Small draw latches hold a drone's wing panels and hatch. Their bodies and keepers are screwed to formed plastic skins only 1.2 mm thick, which can't hold a thread. Design the backing that goes behind the skin.

- Each latch half has two 2.2 × 9.5 mm tapping screws, 12 mm apart. Its base is 1 mm thick.
- The backing is bonded to the skin's inner face, which is nearly flat there.
- Pull along the skin: allow 100 N for closing the latch and flight loads together.
- One design must serve every latch half.

Ten per aircraft, 1,000 a year, so keep it cheap.

The screws need depth, and the skin needs the pull spread out. A plain plywood block does both, and 1,000 a year can be laser cut from offcuts of 6 mm sheet.

It measures 26 × 15 mm with 2 mm corners. That gives nearly 390 mm² of glue, so 100 N makes about 0.26 MPa. Seven millimetres remain beyond each screw along the length, which guards against splitting.

After the latch's base and the skin, about 7 mm of screw is left. It passes through the full 6 mm of wood, and its tip comes out behind. Two 1.6 mm pilot holes go right through, 12 mm apart. The block is symmetrical, so it can't be fitted the wrong way round.

CAD program (CadQuery, mm):

```python
"""Latch pad."""

import cadquery as cq

PLY_MID = 6
LATCH_PITCH = 12

result = (
    cq.Workplane("XY")
    .box(26, 15, PLY_MID)
    .edges("|Z")
    .fillet(2)
    .faces(">Z")
    .workplane()
    .rarray(LATCH_PITCH, 1, 2, 1)
    .hole(1.6)
)
```
